A toy quadcopter of 63 g needs an outer body that looks like a sword, meets walls before the propellers do and survives 1 m falls; 100,000 a year, at most 25 g each, within 400 × 210 mm. From the floor at the rotor centre (x to the tip, z up, mm), 48 mm propellers turn at x ±65 and y ±53, and the frame below has a 62 × 32 tray with its top at z 20, arms 5 wide to each motor with lamps up to z 23.9, a 49 × 25 circuit board at z 24, and 4 mm posts at (±28, ±12.5). A cover of 65 × 32.6 with 3 mm corners comes down to z 36 and must clamp the body against the tray; its 5.6 mm screw wells reach below that rim on the posts.

Soft foam suits an edge that hits furniture. It is pressed in a heated two-plate tool, parted at z 23.5, with 2° of draft outside.

Solid, the body would be far over 25 g at this foam's 150 g/l. Drafted pockets from below leave a skin of 3.05 mm, for an estimated 22 g. The last 10 mm of the tip stays solid as a bumper.

The rotor holes are 56 mm in front and 57 mm elsewhere, which leaves 4 mm or more round the propellers in plan. Walls of about 3 mm stay round them.

Slots of 5.8 mm pass over the arms. A wall on each side of the board stands on the tray's edge at z 20, and the cover's seat lies at z 36.6, so the rim squeezes the foam by 0.6 mm and holds it without glue.

CAD program (CadQuery, mm):

```python
"""Sword body."""

import math
import cadquery as cq

LONG_ARM, SIDE_ARM = 65, 53
FRONT_DUCT_D, DUCT_D = 56, 57
MID_Z, FOAM_DRAFT, FORM_H = 23.5, 2, 20
FOAM_EDGE_R, DETAIL_R, CREASE_R = 1.3, 0.5, 4
WING, WING_H = [(92, 32, 0), (53.5, 38.5, 2), (16.5, 95, 5), (-44.5, 77.5, 5), (-52, 45, 0)], 4.5
FIN, FIN_H = [(-42, 64, 0), (-71, 55.5, 4), (-87, 32, 0), (-42, 32, 0)], 4
FIN_GROOVE, FIN_GROOVE_DEEP = [(-51, 57.5), (-68.5, 52.5), (-78, 38.5), (-74.5, 39.5), (-66.5, 49.5), (-52, 54)], 1.2
BLADE = [(191, 0, 5), (158, 25, 6), (98, 39.5, 5), (84.5, 28.5, 2), (53, 32.5, 2), (44, 39, 3), (26, 54, 3), (10, 40, 3)]
BLADE_FACETS = [(98, 0, 8.8, -0.018, -0.09)]
SHOULDER = [(62, 22, 0), (50, 32, 0), (25, 50, 0), (10, 38, 0)]
SHOULDER_FACETS = [(45, 19, 10.2, -0.2, -0.21), (0, 0, 11, 0, 0)]
PAD = [(37.5, 24, 0), (44.5, 39, 1.5), (26, 55, 0), (14, 42, 0), (14, 24, 0)]
PAD_FACETS = [(38, 27.5, 11, -0.13, -0.24), (0, 0, 12, 0, 0)]
TERRACE, TERRACE_H = [(50, 12, 0), (39, 25.5, 4), (12, 34.5, 0)], 13
SPINE = [(47, 9, 3), (35.5, 23.5, 6), (12, 32, 3), (-20, 59.5, 3), (-83, 35.5, 20), (-123, 27.5, 3)]
SPINE_FACETS = [(0, 0, 16.5, 0, 0), (-108, 0, 10.1, 0.11, 0), (-120, 27, 3.8, 0.133, -0.305)]
GUTTER = [(0, 16.1), (9, 15.6), (17, 14.2), (20, 15.4), (30, 16.7)]  # (y, height): the dip along each side of the pod cover
GRIP_BANDS = [([(-108, 8.5, 2), (-102.5, 14, 2), (-101, 31.9, 0), (-127, 26.7, 0)], [(-108, 0, 11, 0.09, 0), (-120, 27, 4.7, 0.133, -0.305)]),
              ([(-124, 9.5, 2), (-118, 18, 2), (-117, 28.7, 0), (-156, 20.9, 0)], [(0, 0, 10.5, 0, 0), (-118, 18, 8.6, 0, -0.3)])]
POMMEL = [(-151, 27.5, 2), (-159, 34.5, 3), (-173.5, 29, 3)]
POMMEL_FACETS = [(0, 0, 12, 0, 0), (0, 13.5, 12, 0, -0.3), (-173, 12.5, 11.8, 0.18, -0.39)]
ARMOUR = [(145.5, 30.5, 1.2), (103.5, 40, 1.2), (107, 20.5, 1.2), (118.5, 20, 1.2), (124, 27, 1.2), (140, 23, 1.2)]
ARMOUR_FACETS, ARMOUR_R = [(0, 0, 10.1, 0, -0.085)], 0.7
FIELD, FIELD_DEEP = [(178, 0, 1.5), (134.5, 20.5, 3), (114, 12.5, 1.5), (106, 19.5, 2), (98, 18.5, 2)], 0.9
DIAMOND_RIM, DIAMOND_RISE = [(164, 0, 1.5), (134, 13.5, 2), (104, 0, 1.5)], 0.5
DIAMOND = [(154.5, 0, 0.8), (133.5, 9.5, 0.8), (111.5, 0, 0.8)]
STUD_X, STUD_Y, STUD_D, STUD_H = 104, 12.5, 5.6, 8.4
STUD_BASE_D, STUD_BASE_H = 7.4, 7.3
KEEL_DEEP, KEEL_SLOPE = 9.8, 0.024
SKIN, DECK, DUCT_WALL, POCKET_DRAFT, POCKET_DEEP = 3.05, 3.3, 3.2, 1, 13
POCKETS = [[(177, 6.7, 2), (156.7, 22.4, 3), (141.5, 26, 0.5), (141, 28.4, 0.5), (107.5, 36, 0.5), (107, 34.2, 0.5), (99, 35.9, 3), (80, 20, 0)],
           [(58, 24, 0), (51.8, 35.7, 3), (34.9, 61.6, 0.8), (27, 59, 0), (-13, 74, 0), (-17.5, 82.1, 0.8), (-42.1, 75.1, 2), (-45.6, 59.8, 2), (-69.2, 52.9, 2), (-76.9, 41.5, 1.5),
            (-74.7, 35.5, 1), (-82.5, 32.6, 15), (-154.1, 18.3, 2), (-154.1, 26.2, 2), (-159.7, 31, 2), (-170.5, 26.9, 2)]]
WING_POCKET, DIAMOND_WALL = [(15.2, 91.5, 2), (0, 87.1, 0.8), (3, 78, 0), (22, 69, 0), (27, 73.5, 0.8)], [(161.8, 0, 3), (133.5, 12.7, 3), (104, 0, 3)]
ROOFS = [([(200, 45), (75, 45)], BLADE_FACETS, SKIN + FIELD_DEEP),
         ([(70, 100), (-46, 100)], [(0, 0, WING_H, 0, 0)], SKIN),
         ([(59, 20), (48, 29.2), (25, 45.7), (0, 30)], SHOULDER_FACETS, SKIN),
         ([(46.6, 10.8), (37, 22.6), (12, 31), (-21, 55.3), (-88, 29.3), (-88, 60), (-129, 60)], [(0, 0, TERRACE_H + SKIN - DECK, 0, 0), *SPINE_FACETS[1:]], SKIN),
         ([(-111, 7.5), (-105.5, 13), (-104, 40), (-128, 40)], GRIP_BANDS[0][1], SKIN),
         ([(-127, 8.5), (-121, 17), (-120, 40), (-157, 40)], GRIP_BANDS[1][1], SKIN),
         ([(-154.5, 45), (-180, 45)], POMMEL_FACETS, SKIN)]
SIDE_ROOFS = [([(172, 45), (85, 45), (85, 21), (107, 23), (115, 16.5), (135, 24), (172, 6.5)], BLADE_FACETS, SKIN),
              ([(143, 42), (106.5, 42), (109.7, 23.4), (117, 23.1), (122.8, 30.3), (138, 26.6)], ARMOUR_FACETS, SKIN),
              ([(29, 20.3), (11, 28), (-28, 45), (-46, 20.3)], [(0, 0, 15.3, 0, 0), SPINE_FACETS[2]], SKIN)]
BAY_WALL_Y = 16.3  # a wall on each side of the board runs from duct to duct and stands on the frame
HATCH, ARM_SLOT_Z, FOAM_PLAY = (44, 25), 24.5, 0.4
COVER = (65, 32.6)
COVER_R = 3
COVER_RIM_Z = 36
FOAM_SQUEEZE = 0.6  # the cover's rim presses so far into the foam
POST_X, POST_Y = 28, 12.5
WELL_BOSS_D = 5.6
FRAME_TOP_Z = 20
TRAY_R = 3
ARM_W = 5


def four(x, y):
    return [(x, y), (-x, y), (-x, -y), (x, -y)]


def whole(half):
    """The full outline of a left half."""
    return half + [(x, -y, *rest) for x, y, *rest in half[::-1] if y]


def outline(corners):
    face = cq.Face.makeFromWires(cq.Wire.makePolygon([cq.Vector(c[0], c[1], 0) for c in corners], close=True))
    for x, y, radius in (c for c in corners if len(c) > 2 and c[2]):
        corner = min(face.Vertices(), key=lambda v: (v.Center() - cq.Vector(x, y, 0)).Length)
        face = face.fillet2D(radius, [corner])
    return face


def rounded(length, width, radius=0):
    return outline([(x, y, radius) for x, y in four(length / 2, width / 2)])


def drafted(face, height, draft, z=0):
    """A prism up or down from height z, which narrows away from its face (or widens, if the draft is negative)."""
    if height > 0 and draft > 0:
        solid = cq.Solid.extrudeLinear(face, cq.Vector(0, 0, height), draft)
    else:
        near = face.outerWire()
        far = near.offset2D(-abs(height) * math.tan(math.radians(draft)), "intersection")[0]
        solid = cq.Solid.makeLoft([near, far.translate(cq.Vector(0, 0, height))], True)
    return cq.Workplane(obj=solid.translate(cq.Vector(0, 0, z)))


def drafted_round(x, y, radius, height, draft, z=0):
    end_radius = radius - height * math.tan(math.radians(draft))
    return cq.Workplane(obj=cq.Solid.makeCone(radius, end_radius, height, cq.Vector(x, y, z), cq.Vector(0, 0, 1)))


def ducts(wall, height, z=0):
    """The four ducts, each larger by a wall."""
    cores = drafted_round(LONG_ARM, 0, FRONT_DUCT_D / 2 + wall, height, -POCKET_DRAFT, z)
    for x, y in ((-LONG_ARM, 0), (0, SIDE_ARM), (0, -SIDE_ARM)):
        cores = cores.union(drafted_round(x, y, DUCT_D / 2 + wall, height, -POCKET_DRAFT, z))
    return cores


def top_edges(part, faces):
    """The edges that border so many upward faces: 1 for the rim, 2 for creases."""
    edges = [e for f in part.faces().vals() if f.normalAt().z > 0.5 for e in f.Edges()]
    return [e for e in part.edges().vals() if sum(e.isSame(other) for other in edges) == faces]


def level(height):
    return [(0, 0, height, 0, 0)]


def cut_to_facet(part, facet, lift=0, skin=0):
    """Take away what stands above a facet, on both sides if it slopes sideways."""
    x, y, h, rise_x, rise_y = facet
    for side in (1, -1) if rise_y else (1,):
        plane = cq.Plane(origin=(x, side * y, h + lift), normal=(-rise_x, -side * rise_y, 1))
        part = part.cut(cq.Workplane(plane).workplane(offset=-skin).rect(1000, 1000).extrude(200))
    return part


def form(corners, facets, edge_r=FOAM_EDGE_R, lift=0):
    """A raised form on the parting plane: a drafted outline, cut to its facets on both sides, creases and rim rounded."""
    raised = drafted(outline(corners), FORM_H, FOAM_DRAFT)
    for facet in facets:
        x, y, h, rise_x, rise_y = facet
        raised = cut_to_facet(raised, facet, lift)
        on_facet = lambda p: abs(h + lift + rise_x * (p.x - x) + rise_y * (abs(p.y) - y) - p.z) < 0.001
        if creases := [e for e in top_edges(raised, 2) if on_facet(e.positionAt(0.5))]:
            raised = raised.newObject(creases).fillet(CREASE_R)
    if edge_r:
        raised = raised.newObject(top_edges(raised, 1)).fillet(edge_r)
    return raised


def sword_half():
    """The sword's skin above its parting plane."""
    fin = form(FIN, level(FIN_H)).cut(drafted(outline(FIN_GROOVE), -FIN_GROOVE_DEEP, 15, FIN_H))
    stud_base, stud_pin = [drafted_round(0, 0, diameter / 2, height, FOAM_DRAFT).faces(">Z").edges().fillet(DETAIL_R)
                           for diameter, height in ((STUD_BASE_D, STUD_BASE_H), (STUD_D, STUD_H))]
    stud = stud_base.union(stud_pin)
    # Blade, with the sunk field that follows its ridge, the diamond's rim and two studs on round bases
    half = form(whole(BLADE), BLADE_FACETS)
    field = drafted(outline(whole(FIELD)), -TERRACE_H, FOAM_DRAFT, TERRACE_H)
    half = half.cut(field.cut(form(whole(BLADE), BLADE_FACETS, 0, -FIELD_DEEP)))
    half = half.union(form(whole(DIAMOND_RIM), BLADE_FACETS, DETAIL_R, DIAMOND_RISE))
    for y in (STUD_Y, -STUD_Y):
        half = half.union(stud.translate((STUD_X, y, 0)))
    # Fins, armour plates and pads, left and right
    for left in (fin, form(ARMOUR, ARMOUR_FACETS, ARMOUR_R), form(PAD, PAD_FACETS, DETAIL_R)):
        half = half.union(left).union(left.mirror("XZ"))
    # Crossguard, and the steps up to the pod
    half = half.union(form(whole(WING), level(WING_H)))
    half = half.union(form(whole(SHOULDER), SHOULDER_FACETS, 0))
    half = half.union(form(whole(TERRACE), level(TERRACE_H)))
    half = half.union(form(whole(SPINE), SPINE_FACETS))
    gutter = GUTTER + [(-y, h) for y, h in GUTTER[:0:-1]]
    half = half.cut(cq.Workplane("YZ").polyline(gutter).close().extrude(LONG_ARM, both=True))
    # Grip with its two bands, and pommel
    for corners, facets in GRIP_BANDS:
        half = half.union(form(whole(corners), facets, DETAIL_R))
    half = half.union(form(whole(POMMEL), POMMEL_FACETS))
    # Four ducts and the diamond window
    half = half.cut(ducts(0, FORM_H))
    return half.cut(drafted(outline(whole(DIAMOND)), FORM_H, -POCKET_DRAFT))


def pocket(corners, facets=(), skin=0):
    """A drafted core from below, which ends a skin's thickness under those facets."""
    core = drafted(outline(corners), POCKET_DEEP + FORM_H, POCKET_DRAFT, MID_Z - POCKET_DEEP)
    for facet in facets:
        core = cut_to_facet(core, facet, MID_Z, skin)
    return core


def rooms_from_below():
    """The pockets that lighten the body and take frame and board, and a slot for each arm"""
    rooms = (cq.Workplane(origin=(0, 0, MID_Z + FIN_H - FIN_GROOVE_DEEP - SKIN))
             .rect(8 * LONG_ARM, 4 * SIDE_ARM).extrude(-FORM_H))
    for half, facets, skin in ROOFS:
        rooms = rooms.union(pocket(whole(half), facets, skin))
    for side_roof in SIDE_ROOFS:
        roof = pocket(*side_roof)
        rooms = rooms.union(roof).union(roof.mirror("XZ"))
    wing_pocket = pocket(WING_POCKET)
    pockets = wing_pocket.union(wing_pocket.mirror("XZ"))
    for half in POCKETS:
        pockets = pockets.union(pocket(whole(half)))
    rooms = rooms.intersect(pockets)
    # Walls stay round the ducts and the diamond, and on both sides of the board
    rooms = rooms.cut(ducts(DUCT_WALL, POCKET_DEEP + FORM_H, MID_Z - POCKET_DEEP))
    rooms = rooms.cut(drafted(outline(whole(DIAMOND_WALL)), POCKET_DEEP + FORM_H, -POCKET_DRAFT, MID_Z - POCKET_DEEP))
    bay_wall = drafted(rounded(LONG_ARM + DUCT_D / 2, DUCT_WALL), FORM_H, -POCKET_DRAFT, FRAME_TOP_Z)
    for y in (BAY_WALL_Y, -BAY_WALL_Y):
        rooms = rooms.cut(bay_wall.translate((0, y, 0)))
    for size in ((2 * (LONG_ARM - 20), ARM_W + 2 * FOAM_PLAY), (ARM_W + 2 * FOAM_PLAY, 2 * (SIDE_ARM - 20))):
        rooms = rooms.union(drafted(rounded(*size, 1), -ARM_SLOT_Z, -POCKET_DRAFT, ARM_SLOT_Z))
    return rooms


def rooms_from_above():
    """The pod cover's seat, the hatch under it, and holes for its screw wells"""
    hatch_z = MID_Z + TERRACE_H - DECK - 0.5
    rooms = drafted(rounded(COVER[0] + 0.2, COVER[1] + 0.2, COVER_R + 0.1), 6, -FOAM_DRAFT, COVER_RIM_Z + FOAM_SQUEEZE)
    rooms = rooms.union(drafted(rounded(*HATCH, TRAY_R), 10, -FOAM_DRAFT, hatch_z))
    for x, y in four(POST_X, POST_Y):
        rooms = rooms.union(drafted_round(x, y, WELL_BOSS_D / 2 + 0.1, 10, -FOAM_DRAFT, hatch_z))
    return rooms


def make_sword_body():
    half = sword_half()
    body = half.union(half.mirror("XY")).translate((0, 0, MID_Z))
    keel = cq.Plane(origin=(0, 0, MID_Z - KEEL_DEEP), normal=(KEEL_SLOPE, 0, 1))
    body = body.cut(cq.Workplane(keel).rect(1000, 1000).extrude(-200))
    return body.cut(rooms_from_below()).cut(rooms_from_above())


result = make_sword_body()
```
